An installer writes the circuit's name on a paper strip, and this piece keeps it clean and readable on the front of a breaker 17.8 mm wide. It swings up to change the paper and must stay shut otherwise.

All sizes are from the swing axis, Y up and Z forward. The case gives two round seats of 1.7 diameter on the axis, in its side walls, reaching in from 7.75 to 6.7 from the middle. Outside them each side has a recess 1.15 deep. A front cap closes the seats from Z 0.3 to Z 1.5 and ends at Y -4.1. It is 15.5 wide up to Y 1.7, where the recesses end, and 17.8 wide above. In each of its side edges is part of a conical dimple, 0.25 deep and up to 1.25 across, centred at Y -2.1, Z 0; the case is hollowed behind it.

The paper lies on a face at Z 0.3, between the cap and a ledge at Y -9.6. Nothing may stand beyond Z 1.6. On the rail, other breakers stand hard against both sides. A fingernail opens it, through at least 90 degrees. Quantity: 2,000,000 yearly.

The paper must be read through it and the sides must spring, so I use clear polycarbonate, moulded in a polished tool. The panel is 17.8 wide, 4.95 high and 1 thick. Its back lies 0.2 in front of the paper's face, and two pips of that height near its ends hold the strip.

From the panel, arms 0.6 thick run up both sides in the recesses, 0.45 inside the sides of the case, and end in round eyes of 3 mm. Pips of 1.5 mm point inward from the eyes into the seats, with 0.1 mm of play all round. They need no pin, because the cap closes over them.

A cone 0.2 high on each arm, 2.1 below the axis, drops into the cap's dimple. To open the cover, the arms must spring outward over the cap's edge, which keeps it shut. Arms 1.05 mm thick, flush with the case, couldn't do so in a row of breakers: with cones 0.3 mm high, each would have to move out 0.2 mm and have no room. The bend would also be too sharp: such a cone rides on the lower edge of its flat tip, 2.15 mm from the panel, and this strains the arm about 6.8%. Polycarbonate takes about 4% once and 2.4% many times. So the arms above the panel are thinned from outside to 0.6 mm, and the cones are cut at the tip to 0.2 mm high. Their wider tips ride 2 mm from the panel. They move out 0.1 mm and the eyes at most 0.4 mm, in 0.45 mm of room, at a strain of 2.3%. A round nick in the middle of the lower edge, 0.5 deep, gives the fingernail a hold.

CAD program (CadQuery, mm):

```python
"""Label cover. Seen from the front, about its hinge."""

import cadquery as cq

WIDTH = 17.8
LEDGE = (0.8, 1.9)
FLOOR = 1.2
PLAY = 0.1
HALF = WIDTH / 2
NOTCH = 1.15
LID_PIVOT, LID_T, LID_TOP, LID_EYE, LID_ARM = cq.Vector(64.5, 11.5), 1, 7, 1.5, 1.9
SPRING_T = 0.6  # thickness of the arms above the panel
PIP_D, LABEL_PIP = 1.5, cq.Vector(6.6, 4.6)
NUB_AT, NUB = 2.1, (0.4, 0.7, 0.2)  # cones that snap behind the cap when the label cover is shut, and rest on its face when it is up

top, bottom, side = LID_TOP - LID_PIVOT.y, LEDGE[1] + 0.15 - LID_PIVOT.y, HALF - NOTCH + PLAY

arm = (
    cq.Workplane("YZ", origin=(side, 0, 0))
    .circle(LID_EYE)
    .extrude(NOTCH - PLAY)
    .moveTo(bottom, LID_EYE - LID_ARM)
    .rect(-bottom, LID_ARM, centered=False)
    .extrude(NOTCH - PLAY)
    .moveTo(-NUB_AT, 0)
    .circle(NUB[1])
    .extrude(NOTCH - PLAY)
    .moveTo(0, 0)
    .circle(PIP_D / 2)
    .extrude(PLAY - NOTCH)
)
# thinned from outside above the panel: room to spring beside the next breaker
arm = arm.cut(
    cq.Workplane("YZ", origin=(side + SPRING_T, 0, 0))
    .moveTo(top, -2 * LID_EYE)
    .rect(-2 * top, 4 * LID_EYE, centered=False)
    .extrude(NOTCH)
)
nub = cq.Solid.makeCone(*NUB, cq.Vector(side - NUB[2], -NUB_AT, 0), cq.Vector(1, 0, 0))

plate = (
    cq.Workplane("XY", origin=(0, 0, LID_EYE))
    .moveTo(0, bottom)
    .rect(HALF, top - bottom, centered=False)
    .extrude(-LID_T)
)
# pip that holds the label
pip = (
    cq.Workplane("XY", origin=(0, 0, LID_EYE - LID_T))
    .moveTo(LABEL_PIP.x, LABEL_PIP.y - LID_PIVOT.y)
    .circle(PIP_D / 2)
    .extrude(LID_T - FLOOR)
)

# nick for a finger nail
nick = cq.Workplane("XY").moveTo(0, bottom - 0.8).circle(1.3).extrude(2 * LID_EYE, both=True)

lid = (
    arm.union(cq.Workplane(obj=nub))
    .union(plate)
    .union(pip)
    .mirror("YZ", union=True)
    .cut(nick)
    .clean()
)

result = lid
```
